Design the lid of a table flagon, a round, stepped cover in a traditional style. It shuts by its own weight and keeps out dust and insects, with a gap of 1.5 mm at most. It need not hold liquid.

Datum: the rim plane and the jug's axis. The mouth is 81.2 mm across at the rim and narrows evenly to 74.2 mm at 9 mm below. The lip is 85 mm across outside. The lid swings to 95° about an axis 63 mm behind and 9 mm above.

Two brass pieces are joined to its top at low heat and shaped to suit it. A thumbpiece 15 mm wide comes in from the rear to 32.5 mm from the axis, and a spout cover overlaps the front edge. The thumb may need 10 N at most, so keep weight down. The surface is tinned and washed by hand. Plan for 1,500 a year.

Keeping everything round lets the outside and the seat be turned in a lathe. The blank is brass CC754S, gravity cast dome down in two halves. It solders to the two brass pieces and takes the tin finish.

The lid is 88 mm across, 1.5 mm beyond the lip all round, and its flat underside rests on the rim. A short cone below runs from 80.9 mm across at the rim to 78.9 mm at 2.5 mm down. That leaves less than 0.2 mm of radial clearance in the mouth, and the taper lets the lid swing out without catching.

Above the brim come a convex ring, a hollow ring and a dome, 24.5 mm high. The inside follows them as cast, with walls of about 1.5 mm, to spare the thumb. The brim is thicker, 2 mm at the edge and rising inward, because it carries both soldered pieces.

The part in FreeCAD (millimetres):

```python
"""Lid."""

import math

import FreeCAD as App
import Part
from FreeCAD import Vector

EDGE_BREAK = 0.3


def crown(radius, edge, top):
    """Edge, middle and top of a spherical cap's profile."""
    ball = (radius ** 2 + (top - edge) ** 2) / (2 * (top - edge))
    return [(radius, edge), (radius / 2, top - ball + math.sqrt(ball ** 2 - radius ** 2 / 4)), (0, top)]


LID_R, BRIM_T = 44, 2
RING = [(36, 3.6), (33.2, 8.2), (29, 11.2)]
COVE = [(28.5, 12.2), (22.5, 14), (18, 17.4)]
DOME = crown(15.5, 18.6, 24.5)
COVE_STEP = (17.5, 18.3)
LID_RIM = [(38.2, -2.5), (39.45, -2.5), (40.45, 0)]  # a cone that centres the lid in the mouth
LID_INSIDE = [[(35.6, 1.8), (32.1, 7.2), (27.6, 10.4)], [(27.6, 10.4), (21.8, 12.7), (15.5, 16.8)], crown(15.5, 16.8, 23)]


def lines(*points):
    """Straight edges through (radius, height) points."""
    return Part.makePolygon([Vector(r, 0, z) for r, z in points]).Edges


def arc(points):
    """An arc through three (radius, height) points."""
    return Part.Arc(*[Vector(r, 0, z) for r, z in points]).toShape()


def turned(edges):
    """The solid that a closed profile sweeps about the Z axis."""
    return Part.Face(Part.Wire(edges)).revolve(Vector(0, 0, 0), Vector(0, 0, 1), 360)


def lid_outside():
    """The lid as a solid; the cover and the thumbpiece are saddled on it."""
    return turned(
        lines(DOME[-1], (0, 0), (LID_R, 0), (LID_R, BRIM_T), RING[0])
        + [arc(RING)]
        + lines(RING[-1], COVE[0])
        + [arc(COVE)]
        + lines(COVE[-1], COVE_STEP, DOME[0])
        + [arc(DOME)]
    )


def lid_hollow():
    """The room under the lid."""
    profile = lines(LID_INSIDE[-1][-1], (0, LID_RIM[0][1]), LID_RIM[0], LID_INSIDE[0][0])
    return turned(profile + [arc(points) for points in LID_INSIDE])


rim_start = (0, LID_RIM[0][1])
rim = turned(lines(rim_start, *LID_RIM[1:], (0, 0), rim_start))

lid = lid_outside()
brim_edges = [
    e for e in lid.Edges
    if len(e.Vertexes) == 1 and math.isclose(e.Vertexes[0].X, LID_R, abs_tol=1e-6)
]
lid = lid.makeChamfer(EDGE_BREAK, brim_edges)
lid = lid.fuse(rim).cut(lid_hollow()).removeSplitter()

result = lid
Part.show(result)
```
